In a robot vacuum the fan sits in an open-topped scroll. A flat duct above it brings air from the dust bin. One part has to close the scroll and be the duct's floor.

Plan positions from the fan's axis (x right, y forward, mm); heights from the scroll's rim:
- Impeller: Ø58, inlet Ø28, top 0.8 below the rim.
- Scroll: inner radius grows from 31 to 44. A channel 22 wide then leads rearward and leaves to the left at x −112, y −85 to −107. Walls 1.8.
- Screw points for 2.9 mm screws: (−31, 37), (43.5, 0), (−113, −78.5).
- Duct: walls 1.8, open below; its 90 wide mouth spans x −18 to 72 at y −86.7 and narrows to radius 18.5 round the axis. It is joined permanently.
- Suction in the duct: up to 2,100 Pa.
- Exhaust air is warm and filtered.
- 150,000 yearly.

A flat plate does both jobs: its underside closes the scroll and its top is the floor of the duct. I make it 1.8 mm thick, like the walls it meets. The worst place is the duct's open mouth, a strip with a 90 mm span. At 2,100 Pa it sees 0.0021 × 90² / 8 = 2.1 N mm per mm of width, or about 4 MPa, which is low for PC-ABS.

The inlet hole is 28 mm across at the impeller, to match its eye, and flares to 30.2 mm on top, so the air turns in over a sloped edge.

A rib, 1 mm high and 1 mm wide, runs just inside the duct's side walls with 0.15 mm of play. It holds the duct sideways and rearward for welding; nothing on the plate stops it from sliding forward, so the jig must hold its mouth flush with the plate's rear edge. Welding needs no screws, but a flat plate under the duct's flat-ended walls would give ultrasonic welding no edge to melt, and the seam could leak. So a pointed bead, 0.5 mm high and 0.6 mm wide, runs under the middle of these walls, from one side of the mouth round to the other. The duct first stands on this bead, where the rib still guides it by 0.5 mm, and sinks as the bead melts. Three ears with 3.2 mm holes take the screws that also clamp the scroll.

The plate is injection moulded, with no undercuts, in a plain two-part tool.

The model, in OpenSCAD:

```openscad
/* Fan lid. The origin is on the floor under the robot's middle; the fan's axis is at x -27, y 38, and the scroll's rim at z 55.8. */

$fn = 180;
eps = 0.01;

BELLY_Z = 10;
CLEAR = 3.2;
TOP_Z = 79;
FAN_AT = [-27, 38];
FAN_Z = 44;
FAN_SEAM_Z = 55.8;
FAN_WALL = 1.8;
IMPELLER_R = 29;
EYE_R = 14;
FAN_EARS = [[-58, 75], [16.5, FAN_AT.y], [-140, -40.5]];
EAR_R = 3.4;
DUCT_HALF = 45;
OUTLET_Z = [59, 67.5];
BIN_FRONT_Y = -54.2;
BAY_WALL = [BIN_FRONT_Y + 2, BIN_FRONT_Y + 4.7];  // its rear and front face at the belly
GASKET_T = 2;
SQUEEZED = 0.68;
PORT_SEAT = ((OUTLET_Z[0] + OUTLET_Z[1]) / 2 - BELLY_Z + 1) * tan(0.55);  // the wall's draft at the port
DUCT_END_Y = BAY_WALL[1] - PORT_SEAT + SQUEEZED * GASKET_T;

FAN_LID_Z = FAN_SEAM_Z + FAN_WALL;
EXHAUST_END_X = -139;
BEAD_H = 0.5;
BEAD_TAPER = 30;

function toward(at, length, angle) = at + length * [cos(angle), sin(angle)];

function spiral(a) = toward(FAN_AT, IMPELLER_R + 2 + 13 * (a + 150) / 330, a);

// Points of the counterclockwise arc from a through b to c, without c itself.
function arc(a, b, c, n = 60) =
    let (
        u = b - a,
        v = c - a,
        m = a + [v.y * (u * u) - u.y * (v * v), u.x * (v * v) - v.x * (u * u)] / (2 * cross(u, v)),
        start = atan2(a.y - m.y, a.x - m.x),
        sweep = (atan2(c.y - m.y, c.x - m.x) - start + 720) % 360
    )
    [for (i = [0 : n - 1]) toward(m, norm(a - m), start + sweep * i / n)];

module oblong(x0, x1, y0, y1) {
    translate([x0, y0]) square([x1 - x0, y1 - y0]);
}

// Two circles and their common tangents.
module link(a, b, r) {
    hull() {
        translate(a) circle(r);
        translate(b) circle(r);
    }
}

module pad(z0, z1) {
    translate([0, 0, z0]) linear_extrude(z1 - z0) children();
}

// The air's way: a spiral of three arcs round the impeller, then a channel past the wheel to the left grille.
module volute(out) {
    way = concat(
        [for (a = [-150, -40, 70]) each arc(spiral(a), spiral(a + 55), spiral(a + 110))],
        [spiral(180), [-72.5, 20], [-90.8, -2], [-90.8, -45], [-93, -47.2], [-165, -47.2],
         [-165, -68.8], [-96, -68.8], [-68.6, -48.6], [-68.6, -4], [-57.5, 17]]
    );
    intersection() {
        offset(delta = out) polygon(way);
        oblong(EXHAUST_END_X, 100, -100, 100);
    }
}

// A flat triangle from the bin's outlet to the fan's eye.
module duct_plan(inset = 0) {
    nose = EYE_R + 4.5 - inset;
    intersection() {
        union() {
            translate(FAN_AT) circle(nose);
            polygon([
                [-DUCT_HALF + inset, DUCT_END_Y - 5],
                [DUCT_HALF - inset, DUCT_END_Y - 5],
                [DUCT_HALF - inset, DUCT_END_Y + 4 - inset / 3],
                toward(FAN_AT, nose - 0.01, 33),
                toward(FAN_AT, nose - 0.01, 180)
            ]);
        }
        oblong(-100, 100, DUCT_END_Y - (inset > 0 ? 5 : 0), 100);
    }
}

module fan_ears() {
    link(FAN_EARS[0], toward(FAN_AT, 38, 130), EAR_R);
    link(FAN_EARS[1], toward(FAN_AT, 34, 0), EAR_R);
    difference() {
        link(FAN_EARS[2], [EXHAUST_END_X + 4, -49], EAR_R);
        oblong(-200, EXHAUST_END_X, -100, -45);
    }
}

module duct_rib() {
    pad(FAN_LID_Z - eps, FAN_LID_Z + 1)
        intersection() {
            difference() {
                duct_plan(FAN_WALL + 0.15);
                duct_plan(FAN_WALL + 1.15);
            }
            oblong(-100, 100, -40, 20);
        }
}

module bead_outside() {
    intersection() {
        duct_plan(FAN_WALL / 2 - 0.3);
        oblong(-100, 100, DUCT_END_Y, 100);
    }
}

module bead_inside() {
    duct_plan(FAN_WALL / 2 + 0.3);
}

// a pointed bead under the middle of the duct's walls, which melts as they are welded on
module bead() {
    lean = BEAD_H * tan(BEAD_TAPER);
    top = FAN_LID_Z + BEAD_H;
    difference() {
        hull() {
            pad(FAN_LID_Z - eps, FAN_LID_Z) bead_outside();
            pad(top - 0.001, top) offset(delta = -lean) bead_outside();
        }
        hull() {
            pad(FAN_LID_Z - 2 * eps, FAN_LID_Z) bead_inside();
            pad(top, top + eps) offset(delta = lean) bead_inside();
        }
    }
}

module eye() {
    translate(FAN_AT)
        rotate_extrude()
            polygon([
                [0, FAN_SEAM_Z - eps],
                [EYE_R, FAN_SEAM_Z - eps],
                [EYE_R, FAN_SEAM_Z],
                [EYE_R + 0.2, FAN_LID_Z - 0.9],
                [EYE_R + 1.1, FAN_LID_Z],
                [EYE_R + 1.1, FAN_LID_Z + eps],
                [0, FAN_LID_Z + eps]
            ]);
}

difference() {
    union() {
        pad(FAN_SEAM_Z, FAN_LID_Z) {
            volute(FAN_WALL);
            fan_ears();
            duct_plan();
        }
        duct_rib();
        bead();
    }
    eye();
    for (at = FAN_EARS)
        translate([at.x, at.y, FAN_Z]) cylinder(d = CLEAR, h = TOP_Z - FAN_Z);
}
```
